- Collects current from a drone's battery feeds and passes it to ten fuses, inside a closed box.
- Datum: box centre; radii in mm, angles anticlockwise.
- Six feeds, M5 on radius 74, at 61.9, 84.4, 106.9, 241.9, 264.4 and 286.9°.
- Ten fuse inner ends, M5 on radius 44, at 16.9, 39.4, 129.4, 151.9, 174.4, 196.9, 219.4, 309.4, 331.9 and 354.4°. Each fuse runs outward to its own terminal on radius 74, which must not touch this part.
- Two packs feed each side. Each gives up to 117 A in hover and 233 A for seconds.
- Opposite-pole terminals, 11 wide, stand 14.5 to either side of every feed. An opposite-pole ring lies 3 above, from radius 52 outward.
- Damp air; 60 a year.

Current enters at two sides and leaves all round, so a closed ring gives it two ways to every fuse. The ring runs from radius 30 to 50. It therefore stays inside the opposite pole's ring and well short of the fuses' outer terminals.

It is 2 mm copper. At a fuse hole the section is (20 - 5.5) x 2 = 29 mm². Half of one side's current, 117 A in hover, makes 4.0 A/mm² there. The short peak makes 8.0.

Six fingers reach out to the feeds. They are 11 mm wide, which leaves 3.5 mm to the neighbouring opposite-pole terminals. Their 22 mm² carry at most one pack each, at 5.3 A/mm² in hover.

The bar is flat, so the laser cuts it whole and no joint adds resistance. Tumbling takes off the burrs, which would shorten the gap to the other pole. Tin keeps the screwed contacts from oxidising in damp air.

CAD program (FreeCAD, mm):

```python
"""Plus busbar."""

import FreeCAD as App
import Part
from FreeCAD import Vector

CLEAR = {2: 2.4, 3: 3.4, 4: 4.5, 5: 5.5, 6: 6.6, 8: 9, 10: 10.2}
SIDE_ANGLES = [90, 270]
LANE = 22.5
FEED_LANES, AVIONICS_LANES = [side + k * LANE for side in SIDE_ANGLES for k in (-1, 0, 1)], [0, 180]
ARM_LANES = [k * LANE for k in range(16) if k * LANE not in FEED_LANES + AVIONICS_LANES]
FUSED_LANES = ARM_LANES + AVIONICS_LANES
PLUS = -LANE / 4
BUS_T = 2
PLUS_R = (30, 50)
TERMINAL_R = 74
TERMINAL_W = 11
FUSE_PITCH = 30
radii = PLUS_R
fingers = [lane + PLUS for lane in FEED_LANES]
fuses = [lane + PLUS for lane in FUSED_LANES]

root = sum(radii) / 2
origin, axis = Vector(0, 0, 0), Vector(0, 0, 1)

# One finger along +x, square at the root and round at the terminal
half = TERMINAL_W / 2
a, b = Vector(root, -half, 0), Vector(TERMINAL_R, -half, 0)
c, d = Vector(TERMINAL_R, half, 0), Vector(root, half, 0)
outline = Part.Wire([
    Part.makeLine(a, b),
    Part.Arc(b, Vector(TERMINAL_R + half, 0, 0), c).toShape(),
    Part.makeLine(c, d),
    Part.makeLine(d, a),
])
finger = Part.Face(outline).extrude(Vector(0, 0, BUS_T))

# The disc's seam lies under the first finger
disc = Part.makeCylinder(radii[1], BUS_T).rotated(origin, axis, fingers[0])
bar = disc.multiFuse([finger.rotated(origin, axis, angle) for angle in fingers]).removeSplitter()

cuts = [Part.makeCylinder(radii[0], BUS_T + 2, Vector(0, 0, -1))]
for r, angles in ((TERMINAL_R, fingers), (TERMINAL_R - FUSE_PITCH, fuses)):
    hole = Part.makeCylinder(CLEAR[5] / 2, BUS_T + 2, Vector(r, 0, -1))
    cuts += [hole.rotated(origin, axis, angle) for angle in angles]

result = bar.cut(cuts)
Part.show(result)
```
